- Holds a lift's wheel from its outer side, so that the motor behind it carries no weight.
- Datum: wheel axis at the rail's outer face; x outboard, y toward the rail's end, z up.
- Spruce rail: face from z 14 to 52, ending at y 61. Screws come down inside it at y ±32.
- Wheel: 99.6 mm diameter, x 17 to 41. Its axle stack ends at x 47.5 with an M6 thread.
- Parking pin: an M8 × 1 plunger from outside, at y 20.25, z 35.1.
- Anti-tip leg: 4.76 mm thick, flat against the outboard side. M5 pivot at y 30, z 82; M5 bolt at y 52, z 58.
- Actuator case: y ±20, above z 92, out to x 6.
- Loads: 1000 N up at the wheel's middle, or 555 N up on the leg at y 154.
- 2 a year, plus 2 of the opposite hand.

A wheel held from outside needs a bridge over the tyre. One laser-cut strip with two bends gives face plate, bridge and arm without a weld, and both hands come from the same drawing. 5052-H32 takes the 9.5 mm inside bends.

Thickness follows from the wheel load. It acts 21.7 mm from the arm's mid-plane, and just above the axle the arm is 22.8 mm wide. In 6.35 mm plate that is 1000 × 21.7/153 = 142 MPa, against a yield of 193 MPa. In 4.76 mm plate it would be 243 MPa.

The bridge is 28 mm wide and clears the tread by 11.7 mm. The arm tapers to the axle and has a side lug for the plunger.

Two countersunk 6 mm screws at y −45 and 43 pass 11 mm or more from those inside the rail. An ear for the leg's pivot rises to z 91, 1 mm short of the actuator case's underside. Both M5 holes lie above the rail, so a countersunk head and a clinch nut fit from behind.

The part in CadQuery (millimetres):

```python
"""Wheel hanger. Folded plate that reaches from the rail over a wheel and holds its axle from outside, so that the gearmotor only turns it."""

import math
import cadquery as cq

WHEEL_X = 261  # inner face
RIBS = 12
RAIL_W = 89
RAIL_GAP = 310
RAIL_X = (RAIL_GAP + RAIL_W) / 2
RAIL_FACE = RAIL_X + RAIL_W / 2
SOCKET_ROOM = 1
ACT_CASE_R = 20
HUB_BEARING_W = 5
SPACER_L = 4
HUB_BEARINGS_Z = [12.5 + k * (HUB_BEARING_W + SPACER_L) for k in range(2)]
HUB_L = HUB_BEARINGS_Z[1] + HUB_BEARING_W
PLATE_T, HANGER_R, HANGER_W, HANGER_EDGE = 6.35, 9.5, 28, 9  # the edge lies so far from a screw
HANGER_BEND_Z, HANGER_RELIEF = 52, 3
HANGER_WINDOW_AT, HANGER_WINDOW_D = (36, 62), 14
HANGER_ARM_X = WHEEL_X + HUB_L + SPACER_L - RAIL_FACE
HANGER_SCREWS = [(y, 34) for y in (-45, 43)]
AXLE_HOLE_D, AXLE_BOSS_R = 6.4, 11
LOCK_ORBIT, LOCK_HOLE_D = 40.5, 8.2  # the wheel lock's pin goes between two of the wheel's 12 ribs
LOCK_AT = (LOCK_ORBIT * math.sin(math.tau / RIBS), LOCK_ORBIT * math.cos(math.tau / RIBS))
OUTRIGGER_PIVOT, OUTRIGGER_BOLT = (ACT_CASE_R + SOCKET_ROOM + HANGER_EDGE, 82), (52, 58)
OUTRIGGER_HOLE_D = 5.3
PIVOT_SINK = 11.2
CLINCH_D, CLINCH_SEAT = 6.4, 1.2
CLEAR_6 = 6.6
SINK_6 = 12


def tangent_point(point, centre, radius, side):
    """Where a line from point touches a circle."""
    dx, dy = point[0] - centre[0], point[1] - centre[1]
    angle = math.atan2(dy, dx) + side * math.acos(radius / math.hypot(dx, dy))
    return centre[0] + radius * math.cos(angle), centre[1] + radius * math.sin(angle)


def hanger_plate():
    """The hanger's face on the rail: a strip for the two screws, an ear for the outrigger, and the root of the bridge."""
    low = HANGER_BEND_Z - HANGER_RELIEF
    points = [
        *HANGER_SCREWS,
        OUTRIGGER_BOLT,
        OUTRIGGER_PIVOT,
        *[(y, low - HANGER_EDGE) for y in (OUTRIGGER_PIVOT[0], -HANGER_W / 2 - HANGER_EDGE)],
    ]
    root = cq.Workplane("YZ", origin=(0, 0, low)).rect(HANGER_W, 2 * HANGER_RELIEF).extrude(PLATE_T)
    window = cq.Workplane("YZ", origin=(0, *HANGER_WINDOW_AT)).circle(HANGER_WINDOW_D / 2).extrude(PLATE_T)
    return (
        cq.Workplane("YZ")
        .polyline(points)
        .close()
        .offset2D(HANGER_EDGE, "arc")
        .extrude(PLATE_T)
        .union(root)
        .edges("|X")
        .filter(lambda e: abs(e.Center().z - low) < 0.01 and e.Center().y > -HANGER_W / 2 - 1)
        .fillet(HANGER_RELIEF - 0.5)
        .cut(window)
    )


def hanger_arm():
    """The hanger's face beyond the wheel: it tapers to the axle, and has a lug for the wheel lock."""
    y, z = tangent_point((HANGER_W / 2, HANGER_BEND_Z), (0, 0), AXLE_BOSS_R, -1)
    lug = (
        cq.Workplane("YZ", origin=(HANGER_ARM_X, LOCK_AT[0] / 2, LOCK_AT[1]))
        .slot2D(LOCK_AT[0] + 2 * HANGER_EDGE, 2 * HANGER_EDGE)
        .extrude(PLATE_T)
    )
    return (
        cq.Workplane("YZ", origin=(HANGER_ARM_X, 0, 0))
        .moveTo(y, z)
        .lineTo(HANGER_W / 2, HANGER_BEND_Z)
        .lineTo(-HANGER_W / 2, HANGER_BEND_Z)
        .lineTo(-y, z)
        .threePointArc((0, -AXLE_BOSS_R), (y, z))
        .close()
        .extrude(PLATE_T)
        .union(lug)
        .edges("|X")
        .filter(lambda e: y < e.Center().y < HANGER_W / 2 - 0.1 and e.Center().z > 0)
        .fillet(HANGER_RELIEF)
    )


wide, high = HANGER_ARM_X + PLATE_T, HANGER_R + PLATE_T
bridge = (
    cq.Workplane("XZ", origin=(wide / 2, 0, HANGER_BEND_Z))
    .slot2D(wide, 2 * high)
    .slot2D(wide - 2 * PLATE_T, 2 * HANGER_R)
    .extrude(HANGER_W / 2, both=True)
    .intersect(
        cq.Workplane("XY", origin=(wide / 2, 0, HANGER_BEND_Z))
        .box(2 * wide, 2 * HANGER_W, 2 * high, centered=(True, True, False))
    )
)

hanger = (
    bridge.union(hanger_plate())
    .union(hanger_arm())
    .copyWorkplane(cq.Workplane("YZ", origin=(wide, 0, 0)))
    .pushPoints([(0, 0)])
    .hole(AXLE_HOLE_D, PLATE_T)
    .copyWorkplane(cq.Workplane("YZ", origin=(wide, 0, 0)))
    .pushPoints([LOCK_AT])
    .hole(LOCK_HOLE_D, PLATE_T)
    .copyWorkplane(cq.Workplane("YZ", origin=(PLATE_T, 0, 0)))
    .pushPoints(HANGER_SCREWS)
    .cskHole(CLEAR_6, SINK_6, 90, PLATE_T)
    .copyWorkplane(cq.Workplane("ZY", origin=(0, *OUTRIGGER_PIVOT)))
    .pushPoints([(0, 0)])
    .cskHole(OUTRIGGER_HOLE_D, PIVOT_SINK, 90, PLATE_T)
    .copyWorkplane(cq.Workplane("ZY", origin=(0, *OUTRIGGER_BOLT)))
    .pushPoints([(0, 0)])
    .cboreHole(OUTRIGGER_HOLE_D, CLINCH_D, CLINCH_SEAT, PLATE_T)
)

result = hanger
```
